Design the ring that joins a motor's twelve coils in star, two parallel branches to a phase, and brings them to a plug. Line current is 24.5 A, and 81 A for seconds. It sits beside the winding at up to 134 °C. One per motor, 10,000 a year.

Positions from the axis, with the first tooth at the top and one every 30°:
- Two wire ends of 1.2 mm per tooth, 33.5 mm out and 3.4 mm to each side. They stand 2.1 mm above the seat.
- Four plug pins of 2 mm, 24.2 mm above the axis, at 1.9 and 5.7 mm to each side.
- One 2 mm earth pin, 34.9 mm above the axis.
- The seat has a rim of 71.2 mm inside diameter, open over 6.8 mm at the top. The housing's bore is 74 mm.
- A fixed bearing hub, 40.7 mm across, passes through the middle.

Twenty-four wire ends and five pins have to be joined without crossing, which a multilayer circuit board in FR4 does in one flat piece. Heavy copper carries the phase current. The FR4 must be a high-Tg grade, 170 °C or more: plain FR4 softens at about 130 to 140 °C, which is where this board works.

- The board is 1.6 mm thick, so the wire ends show 0.5 mm for soldering.
- It is 71 mm outside, 0.1 mm a side inside the rim that centres it. The 44 mm bore clears the bearing hub by about 1.6 mm and leaves about 1.2 mm of board inside the plug pins' holes.
- Wire holes are 1.5 mm for 1.2 mm ends, so that all 24 can be threaded together. Pin holes are 2.2 mm.
- The earth pin lies too near the edge for a round board. A small ear of 1.9 mm radius surrounds it, fits the opening in the rim and stops 0.2 mm short of the housing.

The model, in CadQuery:

```python
"""Connection ring."""

import math
import cadquery as cq

PIN_PITCH = 3.8
PIN_Y = 24.2
SLOTS = 12
TONGUE_X = 34.9
COIL_LEAD_X = 33.5
COIL_LEAD_Y = 3.4
RING_OD, RING_ID, RING_EAR_R, BOARD_T = 71, 44, 1.9, 1.6
COIL_PAD_HOLE, PIN_HOLE = 1.5, 2.2
SLOT_ANGLE = 360 / SLOTS


def polar(radius, degrees):
    return radius * math.cos(math.radians(degrees)), radius * math.sin(math.radians(degrees))


def turned(point, degrees):
    """A corner (x, y, ...) turned about the origin."""
    c, s = polar(1, degrees)
    return (point[0] * c - point[1] * s, point[0] * s + point[1] * c, *point[2:])


TEETH = [90 + k * SLOT_ANGLE for k in range(SLOTS)]
PIN_PADS = [((k - 1.5) * PIN_PITCH, PIN_Y) for k in range(4)]  # U, V, W and earth
EARTH_PAD = (0, TONGUE_X)


def coil_pads(tooth):
    return [turned((COIL_LEAD_X, side * COIL_LEAD_Y), tooth) for side in (-1, 1)]


def ring_blank():
    """The connection ring's blank, with the ear for the earth pin."""
    return (
        cq.Workplane("XY")
        .circle(RING_OD / 2)
        .extrude(BOARD_T)
        .moveTo(*EARTH_PAD)
        .circle(RING_EAR_R)
        .extrude(BOARD_T)
        .moveTo(0, 0)
        .circle(RING_ID / 2)
        .cutThruAll()
    )


coil_holes = (
    cq.Workplane("XY")
    .pushPoints([pad for tooth in TEETH for pad in coil_pads(tooth)])
    .circle(COIL_PAD_HOLE / 2)
    .extrude(BOARD_T)
)
pin_holes = (
    cq.Workplane("XY")
    .pushPoints([*PIN_PADS, EARTH_PAD])
    .circle(PIN_HOLE / 2)
    .extrude(BOARD_T)
)

result = ring_blank().cut(coil_holes).cut(pin_holes)
```
